We need the base of a 10 mL glass measuring cylinder, which also closes the vessel's lower end. Heights are from the bench. An upright tube of borosilicate glass 3.3, 16 mm outside and 12.6 mm bore, meets it end to end at 10.2 mm. The tube weighs 18.7 g, centred 65 mm up, and its rim is at 120 mm.

The joint must be permanent and tight, with only glass touching the sample. The scale counts on 0.19 mL being held below the joint.

Empty, the cylinder must stand on a 15 degree slope without rocking, and must not roll when laid on a level bench. It is stored in a round 40 mm pocket. A 10 N sideways push at the rim puts 1.1 N m into the joint. Expect solvents, acids, brushing and 121 °C steam. Moulds open in a straight line. Volume: 50,000 a year.

The joint decides the material. Borosilicate glass 3.3 expands with the tube and can be fused to it. A hot gob is pressed to shape between a die and a plunger, then annealed.

The top is a short collar of the tube's own section, so both sides of the seam melt together. The floor lies 1.7 mm below the seam and runs into the wall with a 1.7 mm radius. That holds the 0.19 mL and leaves no corner for dirt.

With this foot the centre of mass is about 45 mm up, so a 15 degree slope needs 45 × tan 15° = 12.1 mm of reach. A hexagon 32 mm across flats gives 14.9 mm after its edge radius, and its flats stop rolling. It is 35.6 mm across the rounded corners, which fits the pocket.

A dish 3.5 mm deep underneath leaves an outer land to stand on and a 5 mm floor. Flats and collar have 3 degrees of draft for release.

The part in CadQuery (millimetres):

```python
"""Foot."""

from math import cos, radians, tan
import cadquery as cq

TUBE_D = 16
WALL = 1.7  # glass apparatus: 1.2 at least
BORE = TUBE_D - 2 * WALL
FOOT_FLATS = 32  # before draft and edge radius
FOOT_CORNER_R = 4
PLATE_H = 3.2
EDGE_R = 1
DRAFT = 3
CONE_D = 26.5
CONE_H = 7.5
CONE_R = 15  # the cone's flank bulges
BLEND_R = 2
HOLLOW_D = 22
HOLLOW_H = 3.5  # evens the cone's wall and leaves a flat land to stand on
HOLLOW_R = ((HOLLOW_D / 2) ** 2 + HOLLOW_H**2) / (2 * HOLLOW_H)
FLOOR = 8.5
FLOOR_R = WALL
FOOT_H = FLOOR + FLOOR_R  # a collar of the tube's own section, so that the seam melts right through
NECK_D = TUBE_D + 2 * (FOOT_H - CONE_H) * tan(radians(DRAFT))

# Hexagonal plate
hexagon = cq.Workplane("XY").polygon(6, FOOT_FLATS / cos(radians(30)))
plate = (
    cq.Workplane("XY")
    .placeSketch(cq.Sketch().face(hexagon.val()).vertices().fillet(FOOT_CORNER_R))
    .extrude(PLATE_H, taper=DRAFT)
    .edges("<Z or >Z")
    .fillet(EDGE_R)
)

# Cone, and the collar that carries the tube
outline = (
    cq.Workplane("XY")
    .moveTo(NECK_D / 2, CONE_H)
    .radiusArc((CONE_D / 2, PLATE_H), CONE_R)
    .lineTo(0, PLATE_H)
    # Floor, rounded into the bore
    .lineTo(0, FLOOR)
    .lineTo(BORE / 2 - FLOOR_R, FLOOR)
    .radiusArc((BORE / 2, FOOT_H), -FLOOR_R)
    .lineTo(TUBE_D / 2, FOOT_H)
    .close()
)
profile = cq.Sketch().face(outline.val()).vertices(">>Y[1]").fillet(BLEND_R)
cone = cq.Workplane("XZ").placeSketch(profile).revolve(360, (0, 0, 0), (0, 1, 0))
foot = (
    plate.union(cone)
    .edges(cq.selectors.NearestToPointSelector((0, 0, PLATE_H)))
    .fillet(BLEND_R)
)

# Hollow underside
hollow = cq.Workplane("XY").sphere(HOLLOW_R).translate((0, 0, HOLLOW_H - HOLLOW_R))
foot = (
    foot.cut(hollow)
    .edges(cq.selectors.NearestToPointSelector((0, 0, 0)))
    .fillet(BLEND_R)
)

result = foot
```
